- Shields the motor leads on a vehicle's leg, beside the wheel, from stones and brush. 200 a year of this hand.
- Datum: axle centre on the leg's flat outer face; u away from the vehicle's middle, v up, w out from the face.
- The leg's leading edge runs from (48, 0) to (-28, 149). Its foot is round, radius 48 about the axle.
- Aluminium leg with M4 threads at (42.2, -3.0), (11.6, 57.2) and (-19.1, 117.3).
- A neighbouring cover ends at u -28.5.
- The fixed axle collar is 40 across. The turning hub begins at w 26.
- Under the cover: a plate 3 high, and leads up to w 15 beside the axle and 5.4 further up.
- Water and mud must be able to fall out. Sun, -35 to +60 °C.

This cover stands in sunlight and gets hit, so I use ASA, which keeps its toughness outdoors. Two hundred a year suits vacuum forming on a simple mould, with a router trimming the outline.

The 3 mm sheet thins to about 2.7 over a bulge 20 high. That leaves 17 inside for plate and leads, and 6 to the turning hub. The bulge's sides have 15° of draft to leave the mould. A flat flange about 13 wide follows the leading edge, with the screws in its middle.

Round the axle the edge is an arc of radius 21, 1 mm clear of the collar. Below the axle only the strip in front of it remains, so the space behind is open downward and mud drops out. A 1 mm seam parts it from the neighbouring cover.

The holes are 5 mm for M4. Between the end screws, 135 apart, ASA shrinks about 0.5 mm more than the aluminium from 20 to -35 °C, and the holes' play takes that up.

The part in FreeCAD (millimetres):

```python
"""Leg cover right. x runs from the vehicle's middle, y up from the ground and z out from the leg's face; the brief's datum lies at (280, 170, 0)."""

import math
import FreeCAD as App
import Part
from FreeCAD import Vector

WHEEL_X = 280  # half the wheelbase
TYRE_D = 340
AXLE_Z = TYRE_D / 2
DECK_Z, DECK_T = 367, 8
HULL_X = 252
HULL_TOP = DECK_Z - DECK_T
COLLAR_R = 20
LEG_R, LEG_FRONT, LEG_BACK = 48, 63, 50  # end radius, slopes of the two edges
TOE_R = 8
SCREW_INSET = 6.5
LEG_PITCH = 67.5
COVER_SEAM = 1  # between the side cover and the leg covers, behind the tyres
BULGE, BULGE_INSET, BULGE_DRAFT, TRIM = 20, 13, 15, 0.5
FLANGE_T, SKIN = 2.95, 2.7  # what forming leaves of a 3 mm sheet
COVER_HOLE = 5


def polar(r, angle):
    return r * math.cos(math.radians(angle)), r * math.sin(math.radians(angle))


def shifted(point, length, angle):
    dx, dy = polar(length, angle)
    return point[0] + dx, point[1] + dy


AXLE_AT = (WHEEL_X, AXLE_Z)


def arch(inset, z=0):
    """The outline of a leg at height z, so far inside the frame's edge; its edges run on up to the hull's top."""
    r, top = LEG_R - inset, HULL_TOP - inset
    reach = LEG_R * math.sin(math.radians(LEG_FRONT)) - inset  # from the axle to the leading edge
    front = 90 - LEG_FRONT
    # the toe's rounding touches the leading edge and the end arc
    turn = front - math.degrees(math.acos((reach - TOE_R) / (r - TOE_R)))
    centre = shifted(AXLE_AT, r - TOE_R, turn)
    toe_start = shifted(centre, TOE_R, front)
    toe_mid = shifted(centre, TOE_R, (front + turn) / 2)
    toe_end = shifted(AXLE_AT, r, turn)
    heel = shifted(AXLE_AT, r, 270 - LEG_BACK)
    knee = (toe_start[0] - (top - toe_start[1]) / math.tan(math.radians(LEG_FRONT)), top)
    hip = (heel[0] - (top - heel[1]) / math.tan(math.radians(LEG_BACK)), top)

    def at(p):
        return Vector(p[0], p[1], z)

    return Part.Wire([
        Part.LineSegment(at(knee), at(toe_start)).toShape(),
        Part.Arc(at(toe_start), at(toe_mid), at(toe_end)).toShape(),
        Part.Arc(at(toe_end), at(shifted(AXLE_AT, r, -70)), at(heel)).toShape(),
        Part.LineSegment(at(heel), at(hip)).toShape(),
        Part.LineSegment(at(hip), at(knee)).toShape(),
    ])


TOE_SCREW = shifted((WHEEL_X + LEG_R, AXLE_Z), -SCREW_INSET, 90 - LEG_FRONT)
LEG_COVER_SCREWS = [shifted(TOE_SCREW, k * LEG_PITCH, 180 - LEG_FRONT) for k in range(3)]


def bulge(less):
    """The cover's bulge; less is 0 for its outside and the skin for its inside."""
    draft, high = math.radians(BULGE_DRAFT), BULGE - less
    sections = []
    for z in (-1, high):
        side = BULGE_INSET + (z - SKIN) * math.tan(draft) + less / math.cos(draft)
        sections.append(arch(side, z))
    body = Part.makeLoft(sections, True, True)
    # the rim of the top face, without its straight end at the hull
    rim = [e for e in body.Edges if e.CenterOfMass.z > high - 0.01 and e.BoundBox.YLength > 1]
    return body.makeFillet(SKIN + 0.8 - less, rim)


COVER_END = HULL_X - TRIM
LEG_COVER_X = COVER_END + COVER_SEAM


def cover_shell():
    """The formed sheet of the leg, flange and bulge."""
    flange = Part.Face(arch(TRIM)).extrude(Vector(0, 0, FLANGE_T))
    return flange.fuse(bulge(0)).cut(bulge(SKIN))


def leg_cover_outline():
    # cut back round the axle, and open below it so that water and mud fall out
    r = COLLAR_R + 1
    start = Vector(WHEEL_X, AXLE_Z + r, 0)
    mid = Vector(*shifted(AXLE_AT, r, 45), 0)
    end = Vector(WHEEL_X + r, AXLE_Z, 0)
    rest = Part.makePolygon([
        end,
        Vector(WHEEL_X + r, 0, 0),
        Vector(2 * WHEEL_X, 0, 0),
        Vector(2 * WHEEL_X, HULL_TOP, 0),
        Vector(LEG_COVER_X, HULL_TOP, 0),
        Vector(LEG_COVER_X, AXLE_Z + r, 0),
        start,
    ])
    return Part.Face(Part.Wire([Part.Arc(start, mid, end).toShape()] + rest.Edges))


edge = leg_cover_outline()
screws = LEG_COVER_SCREWS

cover = cover_shell().common(edge.extrude(Vector(0, 0, BULGE + 1)))
for x, y in screws:
    cover = cover.cut(Part.makeCylinder(COVER_HOLE / 2, FLANGE_T, Vector(x, y, 0)))

result = cover.removeSplitter()
Part.show(result)
```
